Stiffens the hinge side of a sheet-steel cabinet door, 520 × 720 and 1.5 thick, where the edge flange has no return. Origin at the centre of the door's inner face; x away from the hinges, y up, depth into the cabinet, mm.

- Door: the rib is fixed to its inner face for good, and the painted front mustn't show marks of studs.
- Hinges: their fixed arms reach x = -235 when the door is shut.
- Circuit card: starts at x = -52.
- Top and bottom flanges: inner faces at y = ±358.5.
- Breaker cover: 37 deep.
- Earth lead: 122 long, from a stud on the cabinet's border at x = -200, y = -347.5, depth 20.5. It ends on an M5 stud that this part carries at x = -221, y = -250.
- Indoors. 1,500 a year.

A channel with its open side to the door gives stiffness for little metal. With a 24 web, 15 high, in 1.5 mm mild steel, its second moment is about 1,700 mm⁴, some 250 times that of a flat strip as wide. It is 676 long and stands 2 clear of the hinge arms.

The web stands off the door, so the M5 earth stud can be clinched into it through a 5 mm hole and leaves the door's front untouched.

For welding, five tabs 6 wide turn out from one side at 158 pitch. They point away from the hinges, where the torch has room, and short tacks there heat the visible skin less than a long seam. Notches beside each tab let it bend without tearing the flange. The blank is laser cut and folded, with no tool of its own, and the part is powder coated together with the door, with the earth stud's thread and the web's face round it masked, so that the lead's ring meets bare metal.

The model, in build123d:

```python
"""Stiffener.

The origin is the centre of the web's outer face, which lies on the door at x = -221, y = 0, depth 15.
Here x runs toward the hinges, y up and z into the cabinet.
"""

from build123d import *

T = 1.5
MID = T / 2
BOX_H = 720
CENTRE_Y = BOX_H / 2
DOOR_STUD_Y = 110
STIFFENER_W = 24
STIFFENER_H = 15
STIFFENER_L = 676
TACK_W, TACK_L, TACK_RELIEF, TACK_PITCH, TACKS = 6, 5.5, 4, 158, 5  # tabs for the five tack welds
CLINCH_STUD = 5


def mirrored(half):
    return [(-u, v) for u, v in reversed(half)] + half


def channel_line(width, depth, t=T):
    """A channel whose web has its outer face on z = 0."""
    return mirrored([((width - t) / 2, -t / 2), ((width - t) / 2, -depth)])


TACK_LINE = [(MID - STIFFENER_W / 2, -2 * T), (MID - STIFFENER_W / 2, MID - STIFFENER_H),
             (-STIFFENER_W / 2 - TACK_L, MID - STIFFENER_H)]


def folded(line, width, t=T, plane=Plane.XZ):
    """A strip bent along its middle line."""
    with BuildPart() as strip:
        with BuildSketch(plane):
            with BuildLine():
                FilletPolyline(*line, radius=1.5 * t)
            trace(line_width=t)
        extrude(amount=width / 2, both=True)
    return strip.part


tab = folded(TACK_LINE, TACK_W)
with BuildPart() as stiffener:
    add(folded(channel_line(STIFFENER_W, STIFFENER_H), STIFFENER_L))
    with GridLocations(0, TACK_PITCH, 1, TACKS):
        with Locations((-STIFFENER_W / 2, 0, -STIFFENER_H)):
            Box(4 * T, TACK_W + 2 * T, 2 * TACK_RELIEF, mode=Mode.SUBTRACT)
        add(tab)
    with Locations((0, DOOR_STUD_Y - CENTRE_Y)):
        Hole(CLINCH_STUD / 2)

result = stiffener.part
```
